The fixed core of a small outrunner motor, 18,000 a year. Heights are from the pod's flat floor; -x points along the arm to the hull.

It holds two 4 x 9 x 4 bearings on one upright axis, the lower one's underside at 0 and the upper one's top at 16.5. A wound stator with an 11.64 bore sits round it from 4.8 to 15.8; its coils start at 3.3, beyond 7.4 radius. A rotating can, 28 inside and 30 outside, begins at 3.0.

The floor has a central 8 mm hole, and 2.7 mm holes at 8 radius (45°, 225°) and 9.5 radius (135°, 315°) for screws whose tips reach 2.5. Three 1.5 mm leads come up side by side at x -9.6.

The rotor pulls up with 8.1 N through the lower bearing's inner ring. Peak torque is 0.15 N m. The stator's heat leaves through this piece.

Both bearings must share one axis and the stator has to lose heat, so I turn the base from 6061-T6 bar and anodise it, with the fits masked.

A tube 11.6 mm across carries the stator, and a 13.6 mm step sets its height at 4.8. Each end is bored 8.988 mm for a light press on the outer ring, 4 mm deep, down to a 7.5 mm shoulder. Lift pushes the lower bearing up against its shoulder, so the press fit does not carry it. Below, the pod's floor overlaps the ring's edge.

The flange is 26 mm across and 2.5 mm thick. That gives the M2.5 screws their full thread and still leaves 0.8 mm under the coils and 0.5 mm below the can's edge. A notch 6.6 mm wide, cut in from the hull side to 8.5 mm from the axis, lets the leads out. Notch and tapped holes are milled after turning.

CAD program (build123d, mm):

```python
"""Motor base. The pod's floor is at z = -4 here, so a height above the floor is z + 4."""

import math
from build123d import *

POD_FLOOR = -4
MOTOR_SCREWS = [(r * math.cos(math.radians(a)), r * math.sin(math.radians(a))) for r, a in ((8, 45), (9.5, 135), (8, 225), (9.5, 315))]  # 16 / 19 mm cross
BEARING, BEARING_PRESS = (4, 9, 4), 0.012  # 684
BASE_D, BASE_T, BASE_TUBE, BASE_TOP, LOWER_BEARING = 26, 2.5, 11.6, 12.5, POD_FLOOR
STATOR_Z = 0.8
CUT = Mode.SUBTRACT
SIDE = Plane.XZ


def tan(degrees):
    return math.tan(math.radians(degrees))


def sketch(points, z=0, at=Plane.XY):
    """A polygon at height z over a plane. A third number rounds that corner."""
    edges, ends = [], []
    for before, here, after in zip([points[-1], *points], points, [*points[1:], points[0]]):
        corner = Vector(*here[:2])
        if len(here) < 3:
            ends.append((corner, None, corner))
            continue
        a, b = ((Vector(*p[:2]) - corner).normalized() for p in (before, after))
        half = math.acos(a.dot(b)) / 2
        run = here[2] / math.tan(half)
        ends.append((corner + a * run, corner + (a + b).normalized() * (here[2] / math.sin(half) - here[2]), corner + b * run))
    for (start, middle, end), following in zip(ends, [*ends[1:], ends[0]]):
        if middle is not None:
            edges.append(Edge.make_three_point_arc(start, middle, end))
        if (following[0] - end).length > 1e-6:
            edges.append(Edge.make_line(end, following[0]))
    return at.offset(z).location * Face(Wire(edges))


def rect(x0, x1, y0, y1, *radius):
    return [(x0, y0, *radius), (x1, y0, *radius), (x1, y1, *radius), (x0, y1, *radius)]


def profile(points):
    """A half section (r, z), to revolve about z."""
    return sketch(points, 0, SIDE)


def peg(d, z0, z1, draft=0, at=Plane.XY):
    """A round boss or core pin: d across at z0, narrowing toward z1."""
    base = Plane(at.offset(z0).origin, at.x_dir, at.z_dir * math.copysign(1, z1 - z0))
    length = abs(z1 - z0)
    return Solid.make_cone(d / 2, d / 2 - length * tan(draft), length, base) if draft else Solid.make_cylinder(d / 2, length, base)


STATOR_SEAT, BASE_DISC, BASE_NOTCH = BASE_TUBE / 2 + 1, POD_FLOOR + BASE_T, (-8.5, 6.6)  # the notch: its end and its width
BASE_OUTSIDE = [(BASE_TUBE / 2 - 0.3, BASE_TOP), (BASE_TUBE / 2, BASE_TOP - 0.3), (BASE_TUBE / 2, STATOR_Z),
                (STATOR_SEAT, STATOR_Z), (STATOR_SEAT, BASE_DISC), (BASE_D / 2, BASE_DISC), (BASE_D / 2, POD_FLOOR)]
SHOULDER_BORE = 7.5


def bearing_seat(mouth, way):
    """From its mouth inward, with a lead-in, to a shoulder for the outer ring."""
    r, floor = (BEARING[1] - BEARING_PRESS) / 2, mouth + way * BEARING[2]
    return [(r + 0.3, mouth), (r, mouth + way * 0.3), (r, floor), (SHOULDER_BORE / 2, floor)]


end, width = BASE_NOTCH
with BuildPart() as part:
    revolve(profile([*BASE_OUTSIDE, *bearing_seat(LOWER_BEARING, 1), *bearing_seat(BASE_TOP, -1)[::-1]]))
    with Locations(*MOTOR_SCREWS):
        add(peg(2.5, POD_FLOOR, BASE_DISC), mode=CUT)
    extrude(sketch(rect(-20, end, -width / 2, width / 2, 3.2), POD_FLOOR), BASE_T, mode=CUT)  # the phase leads leave here

result = part.part
```
